- Turns the spline nut that rotates a robot's tool shaft. Datum: the nut's upper face, z = 0.
- Nut: 52 mm across its end, six M5 threads 10 mm deep on a 44 mm circle. The fixed outer ring of its bearing surrounds it up to z = -2.5.
- The 25 mm shaft runs through the middle and slides.
- Up to z = 19 the nut's housing surrounds the space with a 66 mm bore; above that it is open to a radius of 47 mm, where two posts stand.
- Belt: HTD 5M, 25 mm wide, 825 mm long, centred at z = 38. The driving pulley has 22 teeth, stands 313.8 mm away and has flanges that guide the belt.
- Another pulley turns above, its underside at z = 62.
- Torque: 25 N m rated, 45 N m peak, both ways, with frequent reversals; its inertia should be low.
- Screws are reached from above.
- 1,500 a year.

Belt length and centre distance call for 56 teeth, a pitch diameter of 89.1 mm. At 45 N m the belt pulls with 45 / 0.0446 = 1010 N. HTD pulley bar in 6061 already has the teeth, so the shop only saws, turns and drills it. Hard anodising protects the teeth.

The toothed rim cannot go down into the housing. A 62 mm hub passes through the 66 mm bore with 2 mm all round, and the teeth start at z = 23, 4 mm above it. They run to z = 53, which gives the 25 mm belt 2.5 mm on each side. Flanges are left to the driving pulley.

A 2 mm recess centres the hub on the nut's end and leaves 0.5 mm over the bearing's fixed ring, so it must not be deeper. An 8 mm web takes the screws, each loaded with 45 / (6 × 0.022) = 340 N. The 54 mm pocket above lets the heads and a key in. Within the rim it widens to 72 mm, which removes about 120 g and leaves 5.8 mm of metal under the tooth grooves.

The part in CadQuery (millimetres):

```python
"""Roll pulley. Stands on the spline nut."""

import math
import cadquery as cq


def tan(degrees):
    return math.tan(math.radians(degrees))


def polar(radius, degrees, x=0):
    return x + radius * math.cos(math.radians(degrees)), radius * math.sin(math.radians(degrees))


METRIC = {3: (0.5, 2.5, 3.4, 5.5, 2.5), 4: (0.7, 3.3, 4.5, 7, 3), 5: (0.8, 4.2, 5.5, 8.5, 4), 6: (1, 5, 6.6, 10, 5), 8: (1.25, 6.8, 9, 13, 6),
          10: (1.5, 8.5, 11, 16, 8), 12: (1.75, 10.2, 13.5, 18, 10)}
LEAD_IN = 0.5  # chamfer on pilots and their bores
RECESS = 2
SPLINE_NUT = dict(face=-63, length=71, end=52, body=42, circle=44, screw=5, thread=10, race=2.5)
PULLEY_SCREWS = 6
BELT_PITCH = 5
BELT_LAND = 0.57
GROOVE, GROOVE_FLANK, GROOVE_EDGE = (1.6, 2.2), 6, 0.45  # HTD 5M pulleys: radius and depth, the flanks' angle, the tips' radius
ROLL_BELT = dict(teeth=165, large=56, small=22, width=25, z=-25)
ROLL_PULLEY = dict(low=-40, high=-10, hub=62, pocket=54, web=8, rim=72, dish=25)
PULLEY_BORE = 28


def tip_radius(teeth):
    return teeth * BELT_PITCH / math.tau - BELT_LAND


def toothed_disc(teeth, height, phase=0.5):
    """HTD 5M teeth; phase: where the first groove lies, in pitches from +x."""
    (radius, depth), tip = GROOVE, tip_radius(teeth)
    x, y = polar(radius, 90 + GROOVE_FLANK, radius - depth)
    mouth = y + (1 - x) * tan(GROOVE_FLANK)
    groove = (
        cq.Workplane("XY")
        .moveTo(x, y)
        .threePointArc((-depth, 0), (x, -y))
        .lineTo(1, -mouth)
        .lineTo(1, mouth)
        .close()
        .extrude(height)
        .val()
    )
    return (
        cq.Workplane("XY")
        .circle(tip)
        .extrude(height)
        .polarArray(tip, 0, 360, teeth)
        .eachpoint(lambda place: groove.moved(place), True, combine="cut")
        .edges("|Z")
        .filter(lambda e: math.hypot(e.Center().x, e.Center().y) > tip - 0.01)
        .fillet(GROOVE_EDGE)
        .rotate((0, 0, 0), (0, 0, 1), 360 * phase / teeth)
    )


p, tip, pilot, c = ROLL_PULLEY, tip_radius(ROLL_BELT["large"]), SPLINE_NUT["end"] / 2, LEAD_IN
low, high = p["low"] - SPLINE_NUT["face"], p["high"] - SPLINE_NUT["face"]

# A profile of (radius, z), revolved about z
body = (
    cq.Workplane("XZ")
    .polyline([
        (PULLEY_BORE / 2, 0), (pilot, 0), (pilot, c - RECESS), (pilot + c, -RECESS),
        (p["hub"] / 2, -RECESS), (p["hub"] / 2, low), (tip + 1, low), (tip + 1, high),
        (p["rim"] / 2, high), (p["rim"] / 2, high - p["dish"]),
        (p["pocket"] / 2, high - p["dish"]), (p["pocket"] / 2, p["web"]), (PULLEY_BORE / 2, p["web"]),
    ])
    .close()
    .revolve(360, (0, 0), (0, 1))
)

pulley = (
    toothed_disc(ROLL_BELT["large"], high + RECESS)
    .translate((0, 0, -RECESS))
    .intersect(body)
    .copyWorkplane(cq.Workplane("XY", origin=(0, 0, p["web"])))
    .polarArray(SPLINE_NUT["circle"] / 2, 30, 360, PULLEY_SCREWS)
    .hole(METRIC[SPLINE_NUT["screw"]][2], p["web"])
)

result = pulley
```
